Datum: string drum's axis; X aft, Y up, Z to port from mid-width.

- Port wall and ends of a toy boat's spring motor. A 1.2 mm cover plate closes the other side, inner face at Z −5.3, and must stay on for good.
- Turning in the port wall: drum journal 3.2 mm at (0, 0); axle 2 mm at (14.8, −10.2); idler stub 1.9 mm, free to move from (6.1, −9.9) to (8.1, −8.3). Their shoulders stand at Z 4.45.
- The axle's pinion is 6 mm across, with its teeth at Z 1.8 to 4.45.
- A 0.6 mm string runs out aft at Y −2.6, Z 0. It arrives with its knob tied on; the knob's 3.6 mm ball nose parks on the rear wall.
- The spring's hook lies near (−8.6, −10.8), Z −5 to −2.
- Mount: pocket 13.2 x 34.2 mm, seat at Y −14, rear stop at X 19.5.
- Loads: 25 N aft at the drum; 45 N pushing the axle against the cover.
- Splashes. 100,000 a year.

All the shafts run along Z, so one ABS moulding drawn along Z can carry their port bearings and the end walls. The port wall is 1.9 thick, with its inner face at Z 4.6. The round holes have 0.2 play, and the idler gets a slanting slot 2.1 wide.

The string comes with its knob on, so it can't be threaded. Its 1.4 mm exit is therefore open toward the cover, and the case is lowered over the string. Round lips lead the string in, and a cup 0.9 deep parks the knob. One slide at the stern forms the exit, the cup and a window behind the pinion, whose teeth would otherwise pass the wall there by only 0.2 mm. The window is 3 mm wide, from Z 1.6 to the port wall's inner face at Z 4.6. At 2.8 mm it would stop 0.2 mm short of that face, and over the pillar of the heel's peg that would leave a gap which neither the slide nor the core along Z can form and leave.

The front wall stops at Z −1.6 and leaves the spring's hook free.

Five 1.2 mm pegs pass through the cover and are heat-staked, which needs no screws. One stands 4.3 mm from the axle, where the 45 N arrives.

The model, in CadQuery:

```python
"""Case."""

from math import cos, radians, sin, tan
import cadquery as cq

DRAFT, CORNER_R, EDGE_R, LEAD_IN = 0.6, 0.5, 0.4, 0.3
PLAY = 0.2
AXLE_D = 2
MODULE = 0.4
MAIN_TEETH = 48
IDLER_PINION_TEETH, IDLER_WHEEL_TEETH, AXLE_TEETH = 10, 22, 13
CENTRES_1 = MODULE * (MAIN_TEETH + IDLER_PINION_TEETH) / 2
CENTRES_2 = MODULE * (IDLER_WHEEL_TEETH + AXLE_TEETH) / 2
IDLER_ANGLE, AXLE_ANGLE = -46, -15
SLOT_SWING = 2 * 360 / (MAIN_TEETH + IDLER_PINION_TEETH)  # the idler rolls by two teeth from end to end


def polar(radius, angle):
    return cq.Vector(radius * cos(radians(angle)), radius * sin(radians(angle)), 0)


IDLER_IN = polar(CENTRES_1, IDLER_ANGLE)
IDLER_OUT = polar(CENTRES_1, IDLER_ANGLE - SLOT_SWING)
AXLE_AT = IDLER_IN + polar(CENTRES_2, AXLE_ANGLE)
CASE_FRONT, CASE_REAR, CASE_BOTTOM = -13.3, 20.7, -14
NOSE_TOP, TAIL_TOP = -4.7, 1.3
HUMP_AT, HUMP_R = (-0.5, -4), 8.9
HEEL_X, HEEL_Y = 19.4, -7.4  # the step under the rear wall
CASE_HALF, PORT_WALL, COVER_T = 6.5, 1.9, 1.2
PORT_IN, COVER_IN = CASE_HALF - PORT_WALL, COVER_T - CASE_HALF
FRONT_WALL, BRIDGE_L, BRIDGE_H, WINDOW_END = 1.6, 3.3, 3, -1.6
REAR_WALL, REAR_COVE, SKIRT_T = 2.3, 1.5, 1.4
PINION_WINDOW_Z, PINION_WINDOW_W, PINION_WINDOW_H = 1.6, 3, 5.2  # reaches the port wall, so that the slide forms all the space over the heel's pillar
EXIT_Y, EXIT_D, RECESS_W, RECESS_DEEP = -2.6, 1.4, 6, 0.5
LIP_R, SEAT_DEEP = 0.6, 0.9  # the string runs in over a round lip, and the knob's nose rests in a cup
PILLAR_AT, PILLAR_D, BRIDGE_PEG = (-5.2, -11.3), 2.8, (-11.7, -6.2)
PEG_D = 1.2
DIMPLE_D = 1.1
DIMPLE_DEEP = 0.5
PEG_PROUD, PEG_HEAD_D = 0.1, 1.9  # a hot point spreads each peg into a countersink of the cover
HEEL_PEG, HEEL_PILLAR_D = (18.2, -12.8), 2.1  # holds the cover beside the axle, against a wheel that is pressed on
PEGS = [BRIDGE_PEG, PILLAR_AT, HEEL_PEG, (19.2, -0.3), (19.2, -5.8)]
PORT_JOURNAL_D = 3.2
IDLER_STUB_D = 1.9
KNOB_NOSE_D = 3.6
KNOB_AT = (CASE_REAR - SEAT_DEEP + KNOB_NOSE_D / 2, EXIT_Y, 0)  # the centre of its round nose
SLOPE = tan(radians(DRAFT))


def side_outline():
    """The outline that the port wall and the cover share."""
    return (
        cq.Sketch()
        .polygon([(CASE_FRONT, CASE_BOTTOM), (HEEL_X, CASE_BOTTOM), (HEEL_X, HEEL_Y), (CASE_REAR, HEEL_Y), (CASE_REAR, TAIL_TOP),
                  (0, TAIL_TOP), (0, NOSE_TOP), (CASE_FRONT, NOSE_TOP), (CASE_FRONT, CASE_BOTTOM)])
        .vertices(">X").vertices(">Y").fillet(CORNER_R).reset()
        .vertices("<X").vertices(">Y").fillet(CORNER_R).reset()
        .push([HUMP_AT]).circle(HUMP_R).reset()
        .clean()
    )


def peg_profile(staked):
    """Half of one of the case's pegs, hanging from z = 0: with its flush, dimpled head, or plain as moulded."""
    r, head_r, length = PEG_D / 2, PEG_HEAD_D / 2, COVER_T + PEG_PROUD
    head = [(r, head_r - r - COVER_T), (head_r, -COVER_T), (DIMPLE_D / 2, -COVER_T), (0, DIMPLE_DEEP - COVER_T)]
    plain = [(r, PEG_PROUD - length), (r - PEG_PROUD, -length), (0, -length)]
    return cq.Workplane("XZ").polyline([(0, 0), (r, 0), *(head if staked else plain)]).close()


def bridge_outline():
    """The bridge at the bow, of which the case and the cover each carry a part."""
    return (
        cq.Sketch()
        .push([(CASE_FRONT + BRIDGE_L / 2, NOSE_TOP - BRIDGE_H / 2)])
        .rect(BRIDGE_L, BRIDGE_H)
        .reset()
        .vertices("<X and >Y").fillet(CORNER_R).reset()
    )


staked = True

peg = peg_profile(staked).revolve(360, (0, 0), (0, 1))
depth, bridge_y, rear_in = PORT_IN - COVER_IN, NOSE_TOP - BRIDGE_H, CASE_REAR - REAR_WALL
inner_face = cq.Workplane("XY", origin=(0, 0, PORT_IN))

# port wall, with the bearings
case = inner_face.placeSketch(side_outline()).extrude(PORT_WALL).faces(">Z").edges().fillet(EDGE_R)
# the drum's and the axle's holes and the idler's slot
pivot_d = IDLER_STUB_D + PLAY
bearing_holes = (
    inner_face.circle((PORT_JOURNAL_D + PLAY) / 2)
    .pushPoints([AXLE_AT.toTuple()[:2]])
    .circle((AXLE_D + PLAY) / 2)
    .pushPoints([((IDLER_IN + IDLER_OUT) * 0.5).toTuple()[:2]])
    .slot2D((IDLER_IN - IDLER_OUT).Length + pivot_d, pivot_d, IDLER_ANGLE - SLOT_SWING / 2 + 90)
    .extrude(PORT_WALL)
)
case = case.cut(bearing_holes)
mouths = [edge for mouth in case.faces("<Z").val().innerWires() for edge in mouth.Edges()]
case = case.newObject(mouths).chamfer(LEAD_IN)

# rear wall with its skirt
rear_outline = (
    cq.Sketch()
    .push([(rear_in + REAR_WALL / 2, (HEEL_Y + TAIL_TOP) / 2)])
    .rect(REAR_WALL, TAIL_TOP - HEEL_Y)
    .reset()
    .vertices(">X and >Y").fillet(CORNER_R).reset()
)
rear_wall = inner_face.placeSketch(rear_outline).extrude(-depth, taper=DRAFT)
skirt = (
    inner_face.moveTo(HEEL_X - SKIRT_T, CASE_BOTTOM)
    .rect(SKIRT_T, HEEL_Y - CASE_BOTTOM + SKIRT_T, centered=False)
    .extrude(-depth, taper=DRAFT)
)
case = case.union(rear_wall.union(skirt))

# front wall and bridge, which stop short of the cover to leave a window at the spring's hook
bridge = inner_face.placeSketch(bridge_outline()).extrude(WINDOW_END - PORT_IN, taper=DRAFT)
front_wall = (
    inner_face.moveTo(CASE_FRONT, CASE_BOTTOM)
    .rect(FRONT_WALL, bridge_y - CASE_BOTTOM + 1, centered=False)
    .extrude(WINDOW_END - PORT_IN, taper=DRAFT)
)
case = case.union(bridge.union(front_wall))

# cove between the port and rear walls
cove_plane = cq.Workplane("XZ", origin=(rear_in - REAR_COVE, HEEL_Y + SKIRT_T, PORT_IN - REAR_COVE))
cove_l = HEEL_Y + SKIRT_T - TAIL_TOP + REAR_COVE * SLOPE
cove = (
    cove_plane.rect(REAR_COVE + EDGE_R, REAR_COVE, centered=False)
    .extrude(cove_l)
    .cut(cove_plane.circle(REAR_COVE + LEAD_IN / 2).extrude(cove_l))
)
case = case.union(cove)

# pillars, and the pegs that hold the cover; the one at the bow passes through the cover's part of the bridge
for place, d, height in ((PILLAR_AT, PILLAR_D, depth), (HEEL_PEG, HEEL_PILLAR_D, PINION_WINDOW_Z - COVER_IN)):
    pillar = cq.Solid.makeCone(d / 2, d / 2 + height * SLOPE, height, cq.Vector(*place, COVER_IN))
    case = case.union(cq.Workplane(obj=pillar))
case = case.union(cq.Workplane("XY", origin=(*BRIDGE_PEG, COVER_IN)).circle(PEG_D / 2).extrude(WINDOW_END - COVER_IN))
for x, y in PEGS:
    case = case.union(peg.translate((x, y, COVER_IN)))

# a channel with round lips leads the string into its exit
channel_plane = cq.Workplane("XY", origin=(rear_in, EXIT_Y, EXIT_D))
channel_w = EXIT_D - 0.1 + 2 * LIP_R
lips = (
    channel_plane.pushPoints([(LIP_R, -channel_w / 2), (LIP_R, channel_w / 2)])
    .circle(LIP_R)
    .extrude(COVER_IN - EXIT_D, taper=DRAFT)
)
channel = channel_plane.rect(2 * LIP_R, channel_w).extrude(COVER_IN - EXIT_D, taper=-DRAFT).cut(lips)
case = case.cut(channel)

# the slot by which the string is laid into its exit
string_slot = (
    cq.Workplane("XY", origin=(CASE_REAR - REAR_WALL / 2, EXIT_Y, 0))
    .rect(2 * REAR_WALL, EXIT_D)
    .extrude(COVER_IN, taper=-DRAFT)
)
case = case.cut(string_slot)

# openings in the rear wall, and the knob's seat in its recess
# the string's exit and the window behind the axle's pinion, drawn just inside the heel
rear_openings = (
    cq.Workplane("YZ", origin=(HEEL_PEG[0] - HEEL_PILLAR_D / 2 - PLAY, 0, 0))
    .moveTo(EXIT_Y, 0)
    .circle(EXIT_D / 2)
    .moveTo(CASE_BOTTOM, PINION_WINDOW_Z)
    .rect(PINION_WINDOW_H, PINION_WINDOW_W, centered=False)
    .extrude(2 * REAR_WALL)
)
recess = cq.Workplane("YZ", origin=(CASE_REAR, EXIT_Y, 0)).slot2D(RECESS_W, EXIT_D, 90).extrude(-RECESS_DEEP)
knob_nose = cq.Workplane("XY", origin=KNOB_AT).sphere(KNOB_NOSE_D / 2)
case = case.cut(rear_openings).cut(recess).cut(knob_nose)

result = case
```
